Sheets for the stator core of a 5,000 rpm servo motor, bonded into stacks 70 mm long; 5,000 stacks a year.

All radii are from the motor's axis:
1. The housing's bore is 60 mm and is shrunk on with 0.1 mm of interference.
2. The rotor has ten poles. Its magnets are 8.4 mm wide and reach 16.7 mm, its bandage 16.95 mm. At least 0.5 mm of air must remain; the field there is about 0.8 T.
3. Twelve coils, one a tooth, each of 56 turns of wire 0.57 mm over its enamel. They are wound in place by a needle 1.4 mm thick that enters from the bore.
4. Film 0.18 mm thick lines each slot.
5. End insulators locate by a 1.24 mm peg behind each tooth, at radius 28.3 mm, pressed in with 0.04 mm of interference.
6. Losses must stay low: the winding already runs near 143 °C.

Ten poles at 5,000 rpm turn the field over at 5 × 5,000 / 60 = 417 Hz. That calls for thin, low-loss sheet: M270-35A, 0.35 mm, 200 to a stack. A million sheets a year belong in a progressive die.

The bore is 35 mm, which leaves 0.55 mm of air over the bandage. A magnet's flux gathers in one tooth, so 8.4 mm at 0.8 T gives 1.6 T in a tooth 4.2 mm wide. The ring behind the slots carries half of that flux and is 2.6 mm at its narrowest, beside the slot corners.

Slots widen outward between parallel-sided teeth, which leaves the most room for copper. Their corners have a 0.5 mm radius. The mouth is 2 mm wide and gives the needle 0.3 mm a side.

The outside is drawn at 60.1 mm for the shrink fit. The peg holes are 1.2 mm, to grip the pegs, and sit behind the teeth, where the ring is widest.

CAD program (FreeCAD, mm):

```python
"""Stator lamination."""

import math
import FreeCAD as App
import Part
from FreeCAD import Vector

SHRINK_FIT = 0.1
STATOR_D = 60
STATOR_BORE = 35
SHEET = 0.35
SLOTS, TOOTH_WIDE, SLOT_IN, SLOT_OUT, SLOT_MOUTH, SLOT_ROUND = 12, 4.2, 18.7, 27.1, 2, 0.5
HALF_PITCH = 180 / SLOTS
PEG_D = 1.2
PEG_R = 28.3


def lean(depth, degrees):
    return depth * math.tan(math.radians(degrees))


def slot_half_width(r):
    """Half the width of a slot that lies along x, at x = r."""
    return lean(r, HALF_PITCH) - TOOTH_WIDE / 2 / math.cos(math.radians(HALF_PITCH))


def slot_section():
    inner, outer = slot_half_width(SLOT_IN), slot_half_width(SLOT_OUT)
    outline = Part.makePolygon([
        Vector(SLOT_IN, -inner, 0), Vector(SLOT_OUT, -outer, 0),
        Vector(SLOT_OUT, outer, 0), Vector(SLOT_IN, inner, 0),
        Vector(SLOT_IN, -inner, 0)])
    slot = Part.Face(outline).extrude(Vector(0, 0, SHEET))
    corners = [e for e in slot.Edges if e.BoundBox.ZLength > SHEET / 2]
    return slot.makeFillet(SLOT_ROUND, corners)


def slot_punch():
    """A slot with its mouth, which runs into the bore."""
    mouth = Part.makeBox(3, SLOT_MOUTH, SHEET,
                         Vector(STATOR_BORE / 2 + 0.5 - 3 / 2, -SLOT_MOUTH / 2, 0))
    return slot_section().fuse(mouth).removeSplitter()


lamination = Part.makeCylinder((STATOR_D + SHRINK_FIT) / 2, SHEET)
lamination = lamination.cut(Part.makeCylinder(STATOR_BORE / 2, SHEET))

punch = slot_punch()
peg = Part.makeCylinder(PEG_D / 2, SHEET, Vector(PEG_R, 0, 0))
cutters = []
for i in range(SLOTS):
    angle = i * 360 / SLOTS
    cutters.append(punch.rotated(Vector(0, 0, 0), Vector(0, 0, 1), angle))
    cutters.append(peg.rotated(Vector(0, 0, 0), Vector(0, 0, 1), angle + HALF_PITCH))

result = lamination.cut(cutters).removeSplitter()
Part.show(result)
```
